Two of these walls close the long sides of a draft hood on a gas pool heater and carry everything else; 4,000 are needed a year. From the centre line and the heater's top, a cover of 0.8 mm sheet, bent at 1 mm inside radius, runs 248 mm along the top with its outer face 397 mm up, then falls 311 mm each way at 65° from level. Its edges fold 16 mm over the wall's outside, 0.2 mm clear of it, and are spot-welded there. An inlet guide rises inward at 60° from 173 mm out and 0.8 mm up at each end; it wraps outside the wall for 73 mm of slope, then runs inside it. The ends stay open between guide and cover. Inner pieces fix with 4 mm rivets 48.5 mm out at 185 mm up, and 38.5 mm out at 305 mm up, both sides of centre. Two No. 10 screws, 180 mm apart, enter the heater 10.5 mm outside the wall, on a flat rim that ends 28 mm outside it. Each wall takes 25 N downwards, in damp air and flue gas at 200 °C.

The neighbours set most of the outline, and the load is small, so a flat plate of 0.8 mm galvanised DX51D is enough. It is laser cut, with one bend for the foot.

The top and sloping edges sit 1.2 mm inside the cover's outer face, where their corners touch its bend radius and locate it. The lower edges follow the guides at 60° and keep 1.8 mm from their outer faces, clear of the bends. This gives a plate 509 mm wide at the shoulders, 269 mm at the waist and 341 mm at the foot.

The foot turns outward 21 mm, where the screws can be reached. Its slots are 6 x 12 mm, long across the foot, so a screw can sit 3.6 mm either way. They leave 4.5 mm to the foot's edge and start 3.5 mm beyond the bend. Rivet holes are 4.2 mm. Everything is symmetric about the centre line, so the same part serves both sides.

CAD program (FreeCAD, mm):

```python
"""Side panel. Flat wall with a slotted foot; symmetric, so it serves both sides."""

from math import cos, radians, sin, tan

import FreeCAD as App
import Part
from FreeCAD import Vector

T = 0.8                     # sheet thickness
R = 1                       # inside radius of its bends
HEIGHT = 397                # foot to flat top
SEAT = 1.2                  # from the wrapper's outer face to the panels' edges, which seat in its bends
RELIEF = 2                  # between bends that meet
CORNER_R = 2                # free corners of the feet
TOP_L = 248
SKIRT_L = 311
SKIRT_SLOPE = 65
INLET_L = 346
SIDE_FOOT = 21
SLOT_L, SLOT_W = 12, 6      # for No. 10 sheet metal screws into the heater
SLOT_PITCH = 180
SLOT_OUT = 10.5             # from the panel's face
GUIDE_SLOPE = 60
GUIDE_LAP_L = 73            # up to the waist of the side panels
RIVET_HOLE = 4.2
UPPER_RIVET = (38.5, 305)   # x, z
LOWER_RIVET = (48.5, 185)   # x, z
BEND = R + T                # outside radius
RIVETS = [(side * x, z) for x, z in (LOWER_RIVET, UPPER_RIVET) for side in (1, -1)]


def polar(start, length, angle):
    return start[0] + length * cos(radians(angle)), start[1] + length * sin(radians(angle))


def setback(angle, radius=BEND):
    """From the corner of two faces to where their bend begins."""
    return radius * tan(radians(angle / 2))


def side_outline():
    """Right half of a side panel, from the foot up; its edges clear the guide's bends and carry the wrapper."""
    on_guide = polar((INLET_L / 2, T), GUIDE_LAP_L + RELIEF / 2, 180 - GUIDE_SLOPE)
    waist = polar(on_guide, BEND, 270 - GUIDE_SLOPE)
    heel = (waist[0] + (waist[1] - BEND) / tan(radians(GUIDE_SLOPE)), BEND)
    top = (TOP_L / 2 - setback(SKIRT_SLOPE, SEAT), HEIGHT - SEAT)
    shoulder = polar(top, SKIRT_L - setback(SKIRT_SLOPE, SEAT), -SKIRT_SLOPE)
    return [heel, waist, shoulder, top]


def slot(x, y):
    """Slot cutter through the foot, long in y."""
    r = SLOT_W / 2
    s = (SLOT_L - SLOT_W) / 2
    a, b = Vector(x + r, y - s, 0), Vector(x + r, y + s, 0)
    c, d = Vector(x - r, y + s, 0), Vector(x - r, y - s, 0)
    outline = Part.Wire([
        Part.LineSegment(a, b).toShape(),
        Part.Arc(b, Vector(x, y + s + r, 0), c).toShape(),
        Part.LineSegment(c, d).toShape(),
        Part.Arc(d, Vector(x, y - s - r, 0), a).toShape(),
    ])
    return Part.Face(outline).extrude(Vector(0, 0, T))


half = side_outline()
points = [Vector(x, 0, z) for x, z in half + [(-x, z) for x, z in reversed(half)]]
wall = Part.Face(Part.makePolygon(points + points[:1])).extrude(Vector(0, T, 0))
rivet_holes = [
    Part.makeCylinder(RIVET_HOLE / 2, T, Vector(x, 0, z), Vector(0, 1, 0))
    for x, z in RIVETS
]

# foot and its bend, up to the wall's lower edge
bend_centre = (-R, BEND)
foot_end = half[0][0]


def at_end(y, z):
    return Vector(-foot_end, y, z)


profile = Part.Wire([
    Part.LineSegment(at_end(-SIDE_FOOT, T), at_end(-R, T)).toShape(),
    Part.Arc(at_end(-R, T), at_end(*polar(bend_centre, R, -45)), at_end(0, BEND)).toShape(),
    Part.LineSegment(at_end(0, BEND), at_end(T, BEND)).toShape(),
    Part.Arc(at_end(T, BEND), at_end(*polar(bend_centre, BEND, -45)), at_end(-R, 0)).toShape(),
    Part.LineSegment(at_end(-R, 0), at_end(-SIDE_FOOT, 0)).toShape(),
    Part.LineSegment(at_end(-SIDE_FOOT, 0), at_end(-SIDE_FOOT, T)).toShape(),
])
foot = Part.Face(profile).extrude(Vector(2 * foot_end, 0, 0))
corners = [
    e for e in foot.Edges
    if abs(e.CenterOfMass.y + SIDE_FOOT) < 1e-4 and abs(e.Length - T) < 1e-4
]
foot = foot.makeFillet(CORNER_R, corners)

slots = [slot(x, -SLOT_OUT) for x in (-SLOT_PITCH / 2, SLOT_PITCH / 2)]

result = wall.fuse(foot).cut(Part.makeCompound(rivet_holes + slots))
Part.show(result)
```
